- Keeps falling concrete off the hose couplings beside a demolition boom.
- Datum: boom's elbow pivot; x along the boom, y up, w sideways from its middle, mm.
- Boom side: flat face at w 50. Its upper edge falls from y 50 at x 755 to y 38 at x 1,010, then runs level.
- Larger coupling: axis at y 2, w 112, x 787 to 1,042, up to 36 across.
- Smaller union: axis at y −52, w 95, x 802 to 929.
- Bulkhead that carries both: x 855 to 867, from the boom's side out to w 136, up to y 36.
- Hands and spanners reach the couplings from below and from the side; hoses leave forward.
- Allow 1 kN of rubble on the outer edge.
- One on each side of the boom, 200 a year.

Rubble comes from above, hands come from below, so a shelf welded to the boom by one edge is enough.

It is 4 mm S355, 345 mm long, and covers the couplings with some room at both ends. The flat part is 82 mm wide and reaches w 132, just past the larger coupling's outer side at 130. A 26 mm lip, turned down by 30°, throws debris clear and stiffens the free edge.

The shelf slopes by 2.6° with the boom's upper edge. At the coupling's front end at least 13 mm of air remains above it, so a small dent does no harm. The bulkhead is nearer, 5 mm below the shelf; a deeper dent there comes to rest on it, not on a coupling.

With 1 kN on the lip, 110 mm from the weld, the root sees 1,000 × 110 / 920 = 120 MPa if the load lies along the whole edge. A single lump at one end is borne by only some 110 mm of the root, which sees 1,000 × 110 / 293 = 375 MPa. That is over the steel's 355, so the corner bends a little. It doesn't fold, for that strip yields right through only at 355 × 440 = 156 N m, against 110. The bend's inner radius is 8 mm, twice the thickness. The lip's corners are rounded by 20 mm, so that hoses and gloves don't catch.

The model, in FreeCAD:

```python
"""Coupling roof, drawn upside down: the origin is the middle of the welded edge, on the upper face; x runs along the boom, y outward and z down."""

import math
import FreeCAD as App
import Part
from FreeCAD import Vector

ROOF_L = 345
ROOF_W = 82
ROOF_T = 4
ROOF_LIP = (26, 30)


def polar(r, degrees, at):
    return at + Vector(0, r * math.cos(math.radians(degrees)), r * math.sin(math.radians(degrees)))


wide, angle = ROOF_LIP
r = 2 * ROOF_T
axis = Vector(-ROOF_L / 2, ROOF_W, ROOF_T + r)

# Section of the bent sheet, at its low x end
a = Vector(-ROOF_L / 2, 0, 0)
b = polar(r + ROOF_T, -90, axis)
c = polar(r + ROOF_T, angle - 90, axis)
d = polar(wide, angle, c)
e = polar(ROOF_T, angle + 90, d)
f = polar(r, angle - 90, axis)
g = polar(r, -90, axis)
h = Vector(-ROOF_L / 2, 0, ROOF_T)
section = Part.Wire([
    Part.LineSegment(a, b).toShape(),
    Part.Arc(b, polar(r + ROOF_T, angle / 2 - 90, axis), c).toShape(),
    Part.LineSegment(c, d).toShape(),
    Part.LineSegment(d, e).toShape(),
    Part.LineSegment(e, f).toShape(),
    Part.Arc(f, polar(r, angle / 2 - 90, axis), g).toShape(),
    Part.LineSegment(g, h).toShape(),
    Part.LineSegment(h, a).toShape(),
])
piece = Part.Face(section).extrude(Vector(ROOF_L, 0, 0))

# Outer corners of the lip
corners = [k for k in piece.Edges if abs(k.Length - ROOF_T) < 1e-4 and k.CenterOfMass.y > ROOF_W]
piece = piece.makeFillet(20, corners)

result = piece
Part.show(result)
```
